This upper half of a pod holds a brushless motor on the end of a quadcopter's tilting tube, on the −y side; the origin is on the tube's axis at the craft's middle, x points outboard and z up. The tube is 9.96 mm across, ends at y −78 and has a 2.1 mm hole in its top at y −56.8. The lower half closes at the axis with M2 x 8 thread-forming screws at (−9, −56.8), (9, −56.8), (−9.3, −76) and (8.5, −76). The motor stands at (7.5, −99.5): 28 mm across, M3 threads in crossing pairs 16 and 19 mm apart, three leads from its base, and a propeller shoulder 24 mm above its base that must be at least 32 mm above the axis. It pulls 9 N, landings push 11 N, and 4,000 are needed a year.

With 4,000 a year and a shape that follows both tube and motor, I mould it in glass-filled nylon with 2 mm walls. Everything draws up or down, so the mould needs no slides; where steel shuts on steel at the tube's bed, the face leans 5°.

The motor sits 7 mm deep in a well, on a 2.5 mm seat 9 mm above the axis, which puts the propeller's shoulder at 33 mm. The well's foot has a 1 mm radius inside, so that no sharp notch runs round the motor. A 9 x 4.5 mm slot lets the leads down.

The tube is held at the neck and by a rib at y −76, about 20 mm apart. A landing presses this half's neck on the tube with 11 × 23 / 19.7 = 13 N. Thrust 7.5 mm off the tube tries to turn the pod, and a 2 mm peg in the tube's hole takes that: 67.5 / 5 = 13.5 N.

The model, in CadQuery:

```python
"""Pod top B."""

from math import cos, hypot, radians, sin, tan
import cadquery as cq

SWEEP = 7.5  # each rotor stands this far outboard of its tube
ROTOR_Y = 99.5
M2_CLEAR = 2.2
M3_CLEAR = 3.3
BEARING_BORE = 10
TUBE_PLAY = 0.04
TUBE_D = BEARING_BORE - TUBE_PLAY
TUBE_END = 78
PEG_D = 2
PEG_H = 1.3
DRAFT, SHUT_OFF = 1, 5  # on moulded faces, and where a mould's steel shuts on steel
POD_Y0, POD_WALL = 53, 2
POD_PLAN = [(-7.2, 7.2), (-7.3, 7.6), (-7.6, 8.9), (-8, 11.5), (-8.5, 15.6), (-9, 20.2), (-9.4, 23.4), (-9.5, 24.5)]
POD_STEP = (ROTOR_Y - POD_Y0) / (len(POD_PLAN) - 1)
POD_TOP = [(7.2, 6.2, 2), (8.6, 5.3, 2), (10.8, 4, 2), (13.2, 2.8, 2), (15.1, 2, 2), (16, 1.4, 2), (16, 1.1, 2), (16, 1, 2)]  # height, edge radius, lean
HEAD_R = POD_PLAN[-1][1] - SWEEP
RIM_Z = POD_TOP[-1][0]
WELL_R, SEAT_Z, SEAT_T = 14.7, 9, 2.5
WELL_FILLET, WELL_COVE_Z, WELL_COVE_ANGLE = POD_WALL / 2, 13.4, 15  # no notch where the motor's seat and well meet the pod's walls
SHAFT_CLEAR_D, LEAD_HOLE, LEAD_R, LEAD_ANGLE = 8, (9, 4.5), 10.6, 180
EAR_D, EAR_H, HEAD_ROOM_D = 5.6, 2.5, 4.1
EAR_Y, SADDLE_Y = 56.8, 76
SADDLE_T, RIB_DRAFT = 1.2, 0.6  # the saddle's root is three quarters of the wall
POD_RING_AT, POD_RING_D, POD_RING_W, POD_RING_H = (1.4, 77), 8.4, 0.8, 0.25
EARS = [(-9, EAR_Y), (9, EAR_Y), (-9.3, SADDLE_Y)]
SUNK_SCREW, SUNK_BOSS_D = (8.5, SADDLE_Y), 7
POD_SCREWS = [*EARS, SUNK_SCREW]
MOTOR_HOLES = [(r * cos(radians(a + LEAD_ANGLE)), r * sin(radians(a + LEAD_ANGLE))) for a, r in ((45, 8), (135, 9.5), (225, 8), (315, 9.5))]  # 16 x 19 pattern


def pod_section(y, x0, x1, height, edge, lean, wall=0.0, spread=(1, 1)):
    """A pod's half across the tube, above the seam. With a wall: the room in it, open past the seam."""
    slope, past = tan(radians(lean)), 1.0 if wall else 0.0
    x0, x1 = x0 + wall * hypot(spread[0], slope), x1 - wall * hypot(spread[1], slope)
    height, edge = height - wall, max(edge - wall, 0.5)
    points = [(x0 - past * slope, -past), (x1 + past * slope, -past), (x1 - height * slope, height), (x0 + height * slope, height)]
    section = cq.Face.makeFromWires(cq.Wire.makePolygon([cq.Vector(x, y, z) for x, z in points], close=True))
    return section.fillet2D(edge, [v for v in section.Vertices() if v.Z > height - 0.01])


def pod_body(wall=0.0):
    """The neck lofted into the round head; with a wall, the room in it, which begins behind the neck's clamp."""
    sections, last = [], len(POD_PLAN) - 1
    for k, (plan, shape) in enumerate(zip(POD_PLAN, POD_TOP)):
        spread = [hypot(1, (POD_PLAN[k + 1][i] - POD_PLAN[k - 1][i]) / (2 * POD_STEP)) if 0 < k < last else 1 for i in (0, 1)]
        sections.append(pod_section(POD_Y0 + k * POD_STEP, *plan, *shape, wall, spread))
    neck = cq.Solid.makeLoft([section.outerWire() for section in (sections[1:] if wall else sections)])
    outboard = cq.Solid.makeBox(2 * HEAD_R, 2, 3 * RIM_Z, cq.Vector(SWEEP, ROTOR_Y - 1, -RIM_Z))
    half = sections[-1].intersect(outboard).Faces()[0]
    head = cq.Solid.revolve(half, 180, cq.Vector(SWEEP, ROTOR_Y, 0), cq.Vector(SWEEP, ROTOR_Y, 1))
    return cq.Workplane(obj=neck).union(cq.Workplane(obj=head))


def posts(places, d, z0, z1, taper=DRAFT):
    """Drafted round posts, d across at z0."""
    return cq.Workplane("XY", origin=(0, 0, z0)).pushPoints(places).circle(d / 2).extrude(z1 - z0, taper=taper)


def pod_ears():
    """The three ears beside the neck."""
    return (
        cq.Workplane("XY")
        .pushPoints([(x - 1.5 * x / abs(x), y) for x, y in EARS])
        .slot2D(3 + EAR_D, EAR_D)
        .extrude(EAR_H, taper=DRAFT)
    )


def pod_ring():
    """The low ring on the back of the neck."""
    return (
        cq.Workplane("XY", origin=(*POD_RING_AT, SEAT_Z))
        .circle(POD_RING_D / 2)
        .circle(POD_RING_D / 2 - POD_RING_W)
        .extrude(RIM_Z)
        .intersect(pod_body().translate((0, 0, POD_RING_H)))
    )


def pod_skin():
    """A half pod as a solid, with the ears of its screws."""
    end = (  # draft on the neck's end
        cq.Workplane("YZ")
        .polyline([(POD_Y0, 0), (POD_Y0 + 0.5, 10), (POD_Y0 - 1, 10), (POD_Y0 - 1, 0)])
        .close()
        .extrude(TUBE_D, both=True)
    )
    return pod_body().union(pod_ears()).union(pod_ring()).cut(end)


def saddle():
    """The rib across the room that grips the tube's end between the outer pair of screws"""
    return cq.Workplane("XY", origin=(0, SADDLE_Y, -2)).rect(2 * HEAD_R, SADDLE_T).extrude(RIM_Z + 2, taper=-RIB_DRAFT)


def tube_bed():
    """It runs out past the neck, where its end leans from the seam, so that core and cavity shut without rubbing."""
    end, lean = POD_Y0 - 1, TUBE_D * tan(radians(SHUT_OFF))
    shut_off = (
        cq.Workplane("YZ")
        .polyline([(end, 0), (end + lean, TUBE_D), (end - 1, TUBE_D), (end - 1, -TUBE_D), (end + lean, -TUBE_D)])
        .close()
        .extrude(TUBE_D, both=True)
    )
    return cq.Workplane("XZ", origin=(0, end, 0)).circle(TUBE_D / 2).extrude(POD_Y0 - TUBE_END - 2).cut(shut_off)


def well_cup():
    """The outside of the motor's well: its foot is rounded one wall more than its inside, and a cove leads it into the roof"""
    r, floor = WELL_R + POD_WALL - 0.4, SEAT_Z - SEAT_T
    foot, cove = (r, floor), (r + (WELL_COVE_Z - floor) * tan(radians(DRAFT)), WELL_COVE_Z)
    rim = (cove[0] + (RIM_Z - WELL_COVE_Z) / tan(radians(WELL_COVE_ANGLE)), RIM_Z)
    side = (
        cq.Sketch()
        .polygon([(0, floor), foot, cove, rim, (0, RIM_Z), (0, floor)])
        .vertices(cq.selectors.NearestToPointSelector((*foot, 0)))
        .fillet(WELL_FILLET + POD_WALL)
        .reset()
        .vertices(cq.selectors.NearestToPointSelector((*cove, 0)))
        .fillet(WELL_FILLET)
        .reset()
    )
    return cq.Workplane("XZ").placeSketch(side).revolve(360, (0, 0, 0), (0, 1, 0))


def top_room():
    """The room under a pod's top"""
    floor = SEAT_Z - SEAT_T
    seat = (  # the motor's seat runs out to the head's wall
        cq.Workplane("XY", origin=(SWEEP, ROTOR_Y + 9, floor))
        .rect(3 * HEAD_R, 2 * HEAD_R + 4)
        .extrude(RIM_Z, taper=-DRAFT)
    )
    return (
        pod_body(POD_WALL)
        .cut(well_cup().translate((SWEEP, ROTOR_Y, 0)))
        .cut(seat)
        .edges()
        .filter(lambda edge: abs(edge.Center().z - floor) < 0.01 and edge.BoundingBox().ymax > ROTOR_Y - 1)
        .fillet(WELL_FILLET)
        .cut(saddle())
        .cut(posts([SUNK_SCREW, *EARS[2:]], SUNK_BOSS_D, -2, RIM_Z, -DRAFT))
        .union(tube_bed())
        .cut(posts([(0, EAR_Y)], PEG_D, TUBE_D / 2 - PEG_H, TUBE_D, -DRAFT))
    )


LEAD_AT = (LEAD_R * sin(radians(LEAD_ANGLE)), -LEAD_R * cos(radians(LEAD_ANGLE)))  # from the rotor's axis


def top_openings():
    """The motor's well, its holes, and the holes and head room of the four screws."""
    well = posts([(SWEEP, ROTOR_Y)], 2 * WELL_R - 0.3, SEAT_Z, RIM_Z + 2, -DRAFT).edges("<Z").fillet(WELL_FILLET)
    holes = (
        cq.Workplane("XY", origin=(SWEEP, ROTOR_Y, SEAT_Z - SEAT_T))
        .circle(SHAFT_CLEAR_D / 2)
        .pushPoints(MOTOR_HOLES)
        .circle(M3_CLEAR / 2)
        .pushPoints([LEAD_AT])
        .slot2D(*LEAD_HOLE, LEAD_ANGLE)
        .extrude(SEAT_T + 1, taper=-DRAFT)
    )
    return (
        well.union(holes)
        .union(posts(POD_SCREWS, HEAD_ROOM_D, EAR_H, RIM_Z + 2, -DRAFT))
        .union(posts(POD_SCREWS, M2_CLEAR, 0, EAR_H + 1, -DRAFT))
    )


def make_pod_top_a():
    return pod_skin().cut(top_room()).cut(top_openings())


result = make_pod_top_a().mirror("XZ")
```
